- Holds a warning lamp that throws a blue spot on the floor ahead of a driverless truck.
- The lamp is 88 mm wide, 52 mm high and 56 mm deep and weighs 0.35 kg. It has an M6 thread in the middle of each side. Aim is about 30° below level and is set on site.
- It mounts on the flat front of a post 120 mm wide, with two tapped M5 holes 44 mm apart on a level line. Their midpoint is the datum.
- The lamp's cable enters the post 33 mm below the datum through a grommet about 16 mm across, which must stay free.
- Load: the lamp's weight and the jolts of floor joints.
- 300 a year.

The lamp offers a pivot at each side, so a U-shaped bracket suits it: slacken two M6 screws, tilt, tighten. It is cut from 3 mm S235, folded twice with a 4 mm inner radius and powder-coated. No welding is needed.

Reach comes from the swing. The lamp's corners sweep a radius of √(26² + 28²) = 38 mm. The pivot holes lie 62 mm from the post, 59 mm from the inside of the web, which leaves 21 mm behind the lamp for its cable and the heads of the mounting screws at any tilt.

The strip is 30 mm high. It ends 15 mm below the datum, above the grommet. The arms end in a full round about the pivot, so no corner stands out beside the lamp.

Outside width is 94 mm, within the post's 120. Holes are 5.5 mm in the web and 6.6 mm in the arms.

The part in build123d (millimetres):

```python
"""Lamp bracket."""

from build123d import *

SIDES = (-1, 1)
UP = (0, 0, 1)
REAR = (0, 1, 0)
RIGHT = (1, 0, 0)
CLEAR = {3: 3.4, 4: 4.5, 5: 5.5, 6: 6.6, 8: 9, 10: 11, 12: 13.5}
POST = (120, 80)
POST_Y = 160
LAMP_AT = (58, 1795)
LAMP = (88, 52, 56)
LAMP_BRACKET_T = 3
LAMP_BRACKET_H = 30
LAMP_SCREW_X = 22
LAMP_BRACKET_R = 4


def at(x, y, z, way=UP, across=None):
    """A place whose own z points the given way."""
    return Plane((x, y, z), x_dir=across or (REAR if way[0] else RIGHT), z_dir=way).location


t, reach = LAMP_BRACKET_T, POST_Y - POST[1] / 2 - LAMP_AT[0]
with BuildPart() as bracket:
    with BuildSketch():
        RectangleRounded(LAMP[0] + 2 * t, 400, LAMP_BRACKET_R + t, align=(Align.CENTER, Align.MAX))
        with Locations((0, -t)):
            RectangleRounded(LAMP[0], 400, LAMP_BRACKET_R, align=(Align.CENTER, Align.MAX), mode=Mode.SUBTRACT)
    extrude(amount=LAMP_BRACKET_H / 2, both=True)
    with BuildSketch(Plane.YZ):
        SlotCenterToCenter(2 * reach, LAMP_BRACKET_H)
    extrude(amount=LAMP[0], both=True, mode=Mode.INTERSECT)
    with Locations(at(0, -reach, 0, RIGHT)):
        Hole(CLEAR[6] / 2)
    with Locations(*[at(s * LAMP_SCREW_X, 0, 0, REAR) for s in SIDES]):
        Hole(CLEAR[5] / 2, t)

result = bracket.part
```
